Each end of a wall-mounted distribution box is open and needs a closure that admits at least six 25 mm conduits. It goes in from the front. With heights from the box's middle and depths from its front, the opening is 207 wide, tapering 1° a side; grooves 4 deep run at height 108 down to depth 83, where they are 2 wide, opening 0.5° a side toward the front, and corner towers beside the opening end at depth 49, where something can catch. The box's rim, 2 thick, reaches height 146, and its outer wall stands at 136 at the front and tapers 1°; both must run on across the opening.

An inner cover rests on this piece at depth 31. Its fastener, at x 40 and height 115.5, has a 4.5 mm shank and a cross lug 9 × 3, which enters upright and turns 90° clockwise with its front face at depth 34.1. The lug must be drawn tight and must not shake loose. The piece is indoors, in flame-retardant insulation throughout, and 120,000 are needed a year.

Flame-retardant ABS is injection moulded into a stepped section: rim, outer wall, ledge for the cover, and an entry plate that tapers into the grooves. Seven knockouts of 25.5 at 28 pitch fit across the plate. They are about 0.9 thick, and a groove leaves 0.35 to tear, with two bridges to feed each disc. These lie across the mould's main pull, so a slide forms them.

Two snap arms, 16 long and 1.85 thick at the root, catch 0.8 behind the towers. Bending strain is about 1.5 × 1.85 × 0.8 / 16² = 0.9 percent. A slot beside each arm admits a blade to free it.

Behind the keyhole, two tongues 2.2 thick are bent 0.2 by the lug and pull the cover tight. The lug stays between a stop and a pip 0.5 high. Solid steps take a hard pull, so the tongues do not have to.

CAD program (CadQuery, mm):

```python
"""Cable flange, drawn for the box's upper end.

x runs to the right and z up from the box's middle; y runs into the box, whose front is at y = 0.5, so y is the depth plus 0.5.
"""

from math import radians, tan
import cadquery as cq

WALL, RIB, MEMBRANE, DRAFT, RIB_DRAFT = 2, 1.4, 1, 1, 0.5
TEAR, TEAR_W = 0.35, 1  # skin and width of the groove along which a knockout tears
PLAY = 0.15
BARB = 0.6
MOUTH_Y = 0.5
STEP_Y = 33.5
TOWER_Y = 49.5
FLOOR_Y = 85.5
RIM_Y, SEAT_Y, BED_Y = MOUTH_Y + WALL, STEP_Y - WALL, FLOOR_Y - WALL
GAP_X = 103.5
RIM_Z = 146
TRAY_Z = 136
ENTRY_D = 25.5
ENTRY_PITCH = 28
GROOVE_Z = 108
CONDUIT_Y, CONDUITS = 68.5, 7  # place in y and number of the knockouts
FLANGE_RIB_PITCH, FLANGE_ARM_Z, FLANGE_ARM_W, FLANGE_BARB, BLADE_GAP = 40, 127.5, 8, 0.8, 1.2
SEAL_HOLE_D, SEAL_HOLE_Z = 2.5, 117
ARM = 1.5
TURN_X = 40
TURN_Z = 115.5
TURN_D = 4.5
LUG_L = 9
LUG_W = 3
TONGUE_L, TONGUE_T, TONGUE_Z, TONGUE_PRELOAD, DETENT, TURN_STOP = 18, 2.2, (0.5, 4.8), 0.2, 0.5, 5.5
LAND_Y, TURN_PLAY = STEP_Y + 1, 0.1
TONGUE_Y = LAND_Y + TURN_PLAY + TONGUE_PRELOAD


def about(middle, size):
    return middle - size / 2, middle + size / 2


def both(half):
    return -half, half


def lean(y):
    """How far the draft has drawn a wall of the box in at y."""
    return (y - MOUTH_Y) * tan(radians(DRAFT))


def block(x, y, z, draft=DRAFT):
    """Drafted block: it spans x and z at y[0] and narrows toward y[1]."""
    w, length, h = (b - a for a, b in (x, y, z))
    inset = length * tan(radians(draft))
    return (
        cq.Workplane("XY")
        .wedge(w, length, h, inset, inset, w - inset, h - inset)
        .translate((sum(x) / 2, sum(y) / 2, sum(z) / 2))
    )


def peg(x, y, z, d):
    """Cylinder along y."""
    return cq.Workplane("XZ", origin=(x, y[0], z)).circle(d / 2).extrude(y[0] - y[1])


def gusset(height, length, thickness):
    """Drafted three-cornered rib: it stands out along z and runs out along y."""
    return (
        cq.Workplane("XY")
        .wedge(height, length, thickness, 0, 0.4, WALL, thickness - 0.4, centered=(False, False, True))
        .rotate((0, 0, 0), (0, 1, 0), -90)
    )


def prism(plane, points, span):
    """Polygon drawn on a plane and extruded over a span of its normal."""
    return cq.Workplane(plane).workplane(offset=span[0]).polyline(points).close().extrude(span[1] - span[0])


def half_turn_pair(body, origin):
    """The body and its copy half a turn round the y axis, both moved to origin."""
    return body.union(body.rotate((0, 0, 0), (0, 1, 0), 180)).translate(origin)


def tear_lines(d):
    """Groove round each knockout; two bridges feed the disc in the mould."""
    return (
        cq.Sketch()
        .rarray(ENTRY_PITCH, 1, CONDUITS, 1)
        .circle(d / 2)
        .circle(d / 2 - TEAR_W, mode="s")
        .rect(ARM, 2 * d, mode="s")
        .clean()
    )


def flange_gap(z, play=0):
    """The opening in the box's end that a cable flange closes."""
    return block(both(GAP_X - play), (MOUTH_Y, BED_Y), z)


def keyhole(x, y, z):
    return peg(x, y, z, TURN_D + 2 * PLAY).union(
        block(about(x, LUG_W + 2 * PLAY), y, about(z, LUG_L + 0.4), 0)
    )


def lug_seat():
    """A lug climbs the tongue, which draws the cover tight, and stays between pip and stop; a pull lands it on the step beside the stop."""
    tip, front, side = TURN_D / 2 + PLAY, TONGUE_Y - TONGUE_T, LUG_W / 2
    return (
        prism("XY", [(tip, front), (TONGUE_L + WALL, front), (TONGUE_L + WALL, TONGUE_Y), (tip + BARB, TONGUE_Y), (tip, TONGUE_Y - BARB)], TONGUE_Z)
        .union(block((tip + BARB, TURN_STOP), (TONGUE_Y, TONGUE_Y + DETENT), (side, side + RIB), 45))
        .union(block((side, TURN_STOP), (STEP_Y, LAND_Y), (-side, TONGUE_Z[0] - 1), 0))
        .union(block((side, TURN_STOP), (STEP_Y, LAND_Y + WALL), (-TURN_STOP, -side), 0))
    )


def snap_arm(length, width, barb, gap):
    """Tapered arm along y; its barb reaches toward +x, behind an edge at x = PLAY and y = length, and its root stands gap from that edge."""
    root, reach, catch, tip = PLAY - gap, PLAY + barb, length + PLAY, length + 3
    return prism(
        "XY",
        [(root + PLAY - WALL, 0), (root, 0), (0, catch), (reach, catch), (reach, catch + 0.6), (-0.4, tip), (0.2 - ARM, tip)],
        about(0, width),
    ).intersect(block(both(2 * WALL), (0, tip), about(0, width), RIB_DRAFT))


# Stepped section: rim, outer wall, ledge and the entry plate that tapers into its groove
flange = prism(
    "YZ",
    [
        (MOUTH_Y, RIM_Z), (RIM_Y, RIM_Z), (RIM_Y, TRAY_Z - lean(RIM_Y)), (STEP_Y, TRAY_Z - lean(STEP_Y)),
        (STEP_Y, GROOVE_Z + 1.25), (BED_Y, GROOVE_Z + 0.8), (BED_Y, GROOVE_Z - 0.8), (SEAT_Y, GROOVE_Z - 1.3),
        (SEAT_Y, TRAY_Z - WALL - lean(SEAT_Y)), (MOUTH_Y, TRAY_Z - WALL),
    ],
    both(GAP_X),
).intersect(flange_gap((0, RIM_Z + 5), 0.25))

flange = flange.cut(
    cq.Workplane("XY", origin=(0, CONDUIT_Y, GROOVE_Z))
    .rarray(ENTRY_PITCH, 1, CONDUITS, 1)
    .circle(ENTRY_D / 2)
    .extrude(-WALL)
)
skin = cq.Plane(
    origin=(0, CONDUIT_Y, GROOVE_Z + 0.93 - TEAR), xDir=(1, 0, 0), normal=(0, tan(radians(RIB_DRAFT)), 1)
)
grooves = [
    cq.Solid.extrudeLinear(face.moved(skin.location), cq.Vector(0, 0, -MEMBRANE))
    for face in tear_lines(ENTRY_D - 0.1)
]
flange = flange.cut(cq.Compound.makeCompound(grooves))

rib = gusset(TRAY_Z - GROOVE_Z - 1, TOWER_Y - STEP_Y, WALL)
for k in (-1.5, -0.5, 0.5, 1.5):
    flange = flange.union(rib.translate((k * FLANGE_RIB_PITCH, STEP_Y, GROOVE_Z)))

# Snap arms that catch behind the box's corner towers; a blade pushed into the slot beside one frees it
arm_x = GAP_X - lean(TOWER_Y) - PLAY
arm = snap_arm(TOWER_Y - STEP_Y, FLANGE_ARM_W, FLANGE_BARB, BLADE_GAP).translate((arm_x, 0, 0))
slot = block((PLAY - BLADE_GAP, WALL), (-WALL, 0), about(0, FLANGE_ARM_W), 0).translate((arm_x, 0, 0))
flange = flange.union(half_turn_pair(arm, (0, STEP_Y, FLANGE_ARM_Z)))
flange = flange.cut(half_turn_pair(slot, (0, STEP_Y, FLANGE_ARM_Z)))
flange = flange.cut(peg(0, (SEAT_Y, STEP_Y), SEAL_HOLE_Z, SEAL_HOLE_D))

# Keyhole of the quarter-turn fastener, with a seat for each lug behind it
window = block((0, TONGUE_L), (SEAT_Y, STEP_Y), (TONGUE_Z[0] - 1, TONGUE_Z[1] + 1), 0)
flange = flange.cut(half_turn_pair(window, (TURN_X, 0, TURN_Z)))
flange = flange.union(half_turn_pair(lug_seat(), (TURN_X, 0, TURN_Z)))
flange = flange.cut(keyhole(TURN_X, (SEAT_Y, LAND_Y + WALL), TURN_Z))

result = flange
```
